On each side of a mobile robot, an outer part ties the raised top box to the chassis, around a driven wheel. x = 0 is the wheel's centreline and z = 0 the floor.
- The wheel is 100 mm across, with its axle at z = 50, and moves 8 mm up and down. It passes through the part's plane.
- A chassis column behind has M5 threads at x = ±36, z = 130, 157 and 238.
- The top box's bracket has M5 threads at x = ±79 and ±183, z = 231.
- A stop button with a 22 mm thread sits at x = 0, z = 136.
- Side panels begin at x = ±61 and reach up to z = 130.
- Laser scanners look past between z = 134 and 148, where the part may be 180 mm wide at most.
- Load: 120 N m in its own plane, when the deck is loaded at one end.
- 200 a year, indoors.

The plate has to be wide at the bracket and narrow where the scanners look, which makes it a Y. It is 396 mm wide at the top and 120 mm at the waist. The flanks start to spread at z = 138, so at z = 148 it is 157 mm wide.

All its neighbours lie in one plane, so a flat piece of 3 mm steel does the job, cut by laser and powder coated, with no folds. At the lower pair of column screws the section is 120 mm wide less two 5.5 mm holes and part of the button's hole. Its modulus is about 6,500 mm³, so 120 N m gives 18 MPa.

The wheel arch is 106 mm wide and rises to z = 111. That leaves 3 mm around the tyre at the top of its travel. Two 7 mm strips run down beside the wheel and stay 1 mm clear of the side panels. The button gets a 22.3 mm hole.

CAD program (CadQuery, mm):

```python
"""Upright."""

import cadquery as cq

M5 = 5
CLEAR = {M5: 5.5}  # ISO 273
THICK = 3
BASE_Y = 231
BASE_Z = 12
COLUMN_X = 60
UPRIGHT_X, UPRIGHT_KNEE, UPRIGHT_WAIST = 198, 212, 138
UPRIGHT_BOLTS = [(s * 36, z) for s in (-1, 1) for z in (130, 157, 238)]
WING_BOLTS = [(s * x, 231) for s in (-1, 1) for x in (79, 183)]
WHEEL_D = 100
TRAVEL = 8
BOX_Z = 257
STOP_D = 22
SIDE_STOP_Z = 136


def mirrored(half):
    """A symmetric outline from its right half."""
    return [*half, *[(-x, z) for x, z in half[::-1]]]


WELL = WHEEL_D / 2 + 3
well_top = WHEEL_D / 2 + TRAVEL + WELL
top = BOX_Z - 2 * THICK

upright = (
    cq.Workplane("XZ", origin=(0, -BASE_Y, 0))
    .polyline(mirrored([(WELL, well_top), (WELL, BASE_Z + 3), (COLUMN_X, BASE_Z + 3), (COLUMN_X, UPRIGHT_WAIST),
                        (UPRIGHT_X, UPRIGHT_KNEE), (UPRIGHT_X, top)]))
    .close()
    .extrude(-THICK)
)
for z, r in [(well_top, WELL - 1), (UPRIGHT_WAIST, 5), (UPRIGHT_KNEE, 5), (top, 2)]:
    upright = upright.edges("|Y").filter(lambda e: abs(e.Center().z - z) < 0.01).fillet(r)

upright = (
    upright
    .pushPoints(UPRIGHT_BOLTS + WING_BOLTS).hole(CLEAR[M5])
    .pushPoints([(0, SIDE_STOP_Z)]).hole(STOP_D + 0.3)
)

result = upright
```
